A mower's cutter rides up and down on a pair of upright rods, 60 mm apart, inside a damp housing. Measured from the top of the 3 mm steel base plate, a bronze bush 28 mm long with a 10.03 mm bore travels from 0 to 70 mm at its lower end. The base has reamed 7.00 mm holes to locate the rods, and screws reach them from below. At the top, a 2 mm plate with 4.5 mm holes ties the pair together and stops the bushes. When the cutter's guard hits something low, each rod sees an estimated 14 Nm of bending. With two to a mower, the need is 40,000 a year.

Travel and bush add up to 70 + 28 = 98 mm, which is the length from shoulder to top. The rod is 9.93 mm in diameter and leaves 0.1 mm in the bush, so that two rods with small errors in spacing don't jam.

Free-cutting stainless 303 stands the damp. The rod is turned from bright bar and ground centreless. Spigot and shoulder are cut in one chucking, so that the rod stands square.

The spigot, 6.98 mm across and 2.7 mm long, stays 0.3 mm short of the plate's underside, so the screw clamps the plate and not the spigot. The foot takes an M5 thread: tipping about the shoulder's edge, 14 Nm pull on the screw with about 3 kN. The rod sees about 160 MPa beside that thread. The top only holds the tie plate, so M4 is enough there.

The part in OpenSCAD (millimetres):

```openscad
// Guide rod. Its spigot stands in a reamed hole of the base; the shoulder is z = 0.

$fn = 96;

CUT_RANGE = [20, 90];
ROD_D = 10;
ROD_SPIGOT = [7, 2.7];
GUIDE_L = 28;
ROD_L = GUIDE_L + CUT_RANGE[1] - CUT_RANGE[0];

// the tapped ends: thread, core, deep
ROD_FOOT = [5, 4.2, 13];
ROD_HEAD = [4, 3.3, 10];
ROD_PLAY = 0.07;
SPIGOT_PLAY = 0.02;

eps = 0.01;

// A blind thread, from the mouth at z = 0 up to the drill's point.
module tapped_end(d, core, deep) {
    rotate_extrude()
        polygon([
            [0, -eps], [d / 2, -eps], [d / 2, deep], [core / 2, deep],
            [core / 2, deep + 3], [0, deep + 3 + core / 2 * tan(20)]
        ]);
}

r = (ROD_D - ROD_PLAY) / 2;
pin = (ROD_SPIGOT[0] - SPIGOT_PLAY) / 2;
foot = -ROD_SPIGOT[1];

module rod() {
    difference() {
        rotate_extrude()
            polygon([
                [0, foot], [pin - 0.3, foot], [pin, foot + 0.3], [pin, 0],
                [r - 0.2, 0], [r, 0.2],
                [r, ROD_L - 0.4], [r - 0.4, ROD_L], [0, ROD_L]
            ]);

        translate([0, 0, foot])
            tapped_end(ROD_FOOT[0], ROD_FOOT[1], ROD_FOOT[2]);

        translate([0, 0, ROD_L])
            mirror([0, 0, 1])
                tapped_end(ROD_HEAD[0], ROD_HEAD[1], ROD_HEAD[2]);
    }
}

rod();
```
